- Keeps the winding off a six-slot motor core, one from each end: 24,000 a year. Datum: shaft axis at the end of the teeth, z away from the core.
- Core: 47 mm long, bore 24.9, teeth 6.4 wide, slots from radius 13.3 to 24.1 with 2.6 mouths. The slot at 210° has a key notch 1.9 wide, out to radius 24.95.
- Winding: 23 turns of 0.9 mm wire on each tooth, in four layers, up to 120 °C and 59 V.
- Rear end only: twelve terminal pins, 1.2 mm with barbed shanks, pressed 3.4 deep, two to a slot: at 22 mm along the slot's centre line and 1.35 to either side. Their wire hooks stop at z 5.1.
- There too, a round circuit board, 1.6 thick, rests at z 6.5. Its rim has a notch 2.3 wide at 180° that must clock it.
- The castings round it leave a radius of 24.4 mm.

One moulding has to line the slots, form the winding's bobbins and carry terminals and board. Glass-filled nylon does this and lasts to about 130 °C.

The liners reach 23.1 mm into the core, so the two insulators stop 0.8 mm apart in the middle. Their walls taper from 1.3 to 0.9 mm, with 0.5° of draft on each face.

Over each tooth lies a saddle 1.6 mm high, its edges rounded to 1.15 mm for the wire. Four layers build up to 5.35 mm, and the cheek on the rotor side is 5.5 mm high to hold them back.

The outer rim is 6.5 mm high and carries the board. A 2 mm lug on it fits the board's notch, and a 1.6 mm rib on one liner fits the core's, so neither can go on wrongly. Holders over the slots take the pins in 1.19 mm holes.

The part in CadQuery (millimetres):

```python
"""Insulator."""

import math
import cadquery as cq

SIDE = 57.2
KEY_ANGLE = 30
KEY_W = 1.6
KEY_R = 24.8
TEETH, STATOR_BORE, YOKE_R, TOOTH_W, SHOE_R, SLOT_MOUTH = 6, 24.9, 24.1, 6.4, 13.3, 2.6
LINER_T, LINER_PLAY, LINER_DRAFT, LINER_L = 1.3, 0.03, 0.5, 23.1
CAP_H, CAP_R, CHEEK_H, CHEEK_W, RIM_H, RIM_LEDGE = 1.6, 1.15, 5.5, 11, 6.5, 0.1
LUG_ANGLE, LUG_W, LUG_H = 180, 2, 2.2  # clocks the Hall board
TERMINAL_R = 22
TERMINAL_OFFSET = 1.35
TERMINAL_PRESS = 1.19
TERMINAL_IN = 3.4
HOLDER_R, HOLDER_W, HOLDER_H = (20.55, 23.7), 5.6, 5.1


def tan(degrees):
    return math.tan(math.radians(degrees))


SLOT_ANGLES = [(k + 0.5) * 360 / TEETH for k in range(TEETH)]
TOOTH_ANGLES = [k * 360 / TEETH for k in range(TEETH)]


def turn_z(part, angle):
    return part.rotate((0, 0, 0), (0, 0, 1), angle)


def slot_corners(inset, mouth, start):
    """Corners (x, y, radius) of the slot that lies along +X, drawn in by inset; its mouth begins at x = start."""
    half = math.radians(180 / TEETH)
    yoke, flank, shoe = YOKE_R - inset, TOOTH_W / 2 + inset, SHOE_R + inset
    turn = lambda u, v: (u * math.cos(half) + v * math.sin(half), u * math.sin(half) - v * math.cos(half))
    root_r = 0.5
    touch = math.asin((flank + root_r) / (yoke - root_r))
    upper = [(start, mouth / 2, 0), ((shoe - mouth / 2 * math.sin(half)) / math.cos(half), mouth / 2, 0.3), (*turn(shoe, flank), 0.3),
             (*turn((yoke - flank * math.sin(touch)) / math.cos(touch), flank), root_r)]
    return [(x, -y, r) for x, y, r in upper] + [(yoke / math.cos(half - touch), 0, yoke - 1)] + upper[::-1]


def slot_wire(inset, mouth, start, z=0):
    points = slot_corners(inset, mouth, start)
    slot = cq.Face.makeFromWires(cq.Wire.makePolygon([cq.Vector(x, y, 0) for x, y, _ in points], close=True))
    for x, y, r in points:
        if r:
            corner = min(slot.Vertices(), key=lambda v: (v.Center() - cq.Vector(x, y, 0)).Length)
            slot = slot.fillet2D(r, [corner])
    return slot.outerWire().moved(cq.Location(cq.Vector(0, 0, z)))


def slot_liner():
    """The thin wall that reaches into one slot, from z = 0 downward."""
    lean = LINER_L * tan(LINER_DRAFT)
    start = SHOE_R - 1
    outside = cq.Solid.makeLoft(
        [slot_wire(LINER_PLAY, SLOT_MOUTH, start), slot_wire(LINER_PLAY + lean, SLOT_MOUTH, start + lean, -LINER_L)], True)
    inside = cq.Solid.makeLoft(
        [slot_wire(LINER_T, SLOT_MOUTH + 0.7, start - 1), slot_wire(LINER_T - lean, SLOT_MOUTH + 0.7 + 2 * lean, start - 1, -LINER_L)], True)
    return cq.Workplane(obj=outside).cut(cq.Workplane(obj=inside))


def tooth_cap():
    """The saddle over the end of the tooth along +X, with the cheek that keeps the wire off the rotor."""
    half, inner = TOOTH_W / 2 + LINER_T, STATOR_BORE / 2 + 0.95
    top = half - CAP_H * tan(1)
    saddle = (
        cq.Workplane("YZ", origin=(inner + 0.5, 0, 0))
        .polyline([(-half, 0), (half, 0), (top, CAP_H), (-top, CAP_H)])
        .close()
        .extrude(YOKE_R - LINER_T - inner - 0.3)
        .edges("|X and >Z")
        .fillet(CAP_R)
    )
    cheek = (
        cq.Workplane(origin=((inner + SHOE_R + LINER_T) / 2, 0, 0))
        .rect(SHOE_R + LINER_T - inner, CHEEK_W)
        .extrude(CHEEK_H, taper=1)
    )
    return saddle.union(cheek)


def terminal_holder():
    """A holder for two terminals, over the slot along +X."""
    outline = cq.Sketch().rect(HOLDER_R[1] - HOLDER_R[0], HOLDER_W).vertices().fillet(1.4)
    return (
        cq.Workplane(origin=(sum(HOLDER_R) / 2, 0, 0))
        .placeSketch(outline)
        .extrude(HOLDER_H, taper=LINER_DRAFT)
        .faces(">Z")
        .workplane(origin=(0, 0, 0))
        .pushPoints([(TERMINAL_R, -TERMINAL_OFFSET), (TERMINAL_R, TERMINAL_OFFSET)])
        .hole(TERMINAL_PRESS, TERMINAL_IN + 0.2)
    )


def make_insulator():
    """One on each end of the teeth, which end at z = 0."""
    rim_out, rim_in, lean = YOKE_R + RIM_LEDGE, YOKE_R - LINER_T, RIM_H * tan(1)
    insulator = (
        cq.Workplane("XZ")
        .polyline([(rim_in, 0), (rim_out, 0), (rim_out - lean, RIM_H), (rim_in + lean, RIM_H)])
        .close()
        .revolve(360, (0, 0, 0), (0, 1, 0))
    )
    cap, liner, holder = tooth_cap(), slot_liner(), terminal_holder()
    for angle in TOOTH_ANGLES:
        insulator = insulator.union(turn_z(cap, angle))
    for angle in SLOT_ANGLES:
        insulator = insulator.union(turn_z(liner, angle))

    # A rib on one liner lets it into the stack one way only, and a lug on the rim does the same for the Hall board
    key_l = KEY_R - YOKE_R + 0.7
    rib = (
        cq.Workplane(origin=(KEY_R - key_l / 2, 0, 0))
        .placeSketch(cq.Sketch().rect(key_l, KEY_W).vertices().fillet(0.4))
        .extrude(-LINER_L, taper=LINER_DRAFT)
    )
    insulator = insulator.union(turn_z(rib, KEY_ANGLE + 180))
    lug_place = cq.Location(cq.Vector(0, 0, 0), cq.Vector(0, 0, 1), LUG_ANGLE) * cq.Location(cq.Vector(SIDE / 2, 0, 0))
    lug = (
        cq.Sketch()
        .circle(rim_out - lean)
        .circle(rim_in + lean, mode="s")
        .push([lug_place])
        .rect(SIDE, LUG_W, mode="i")
        .reset()
    )
    insulator = insulator.union(cq.Workplane(origin=(0, 0, RIM_H)).placeSketch(lug).extrude(LUG_H, taper=1))

    # A holder for two terminals over each slot
    for angle in SLOT_ANGLES:
        insulator = insulator.union(turn_z(holder, angle))
    return insulator


result = make_insulator()
```
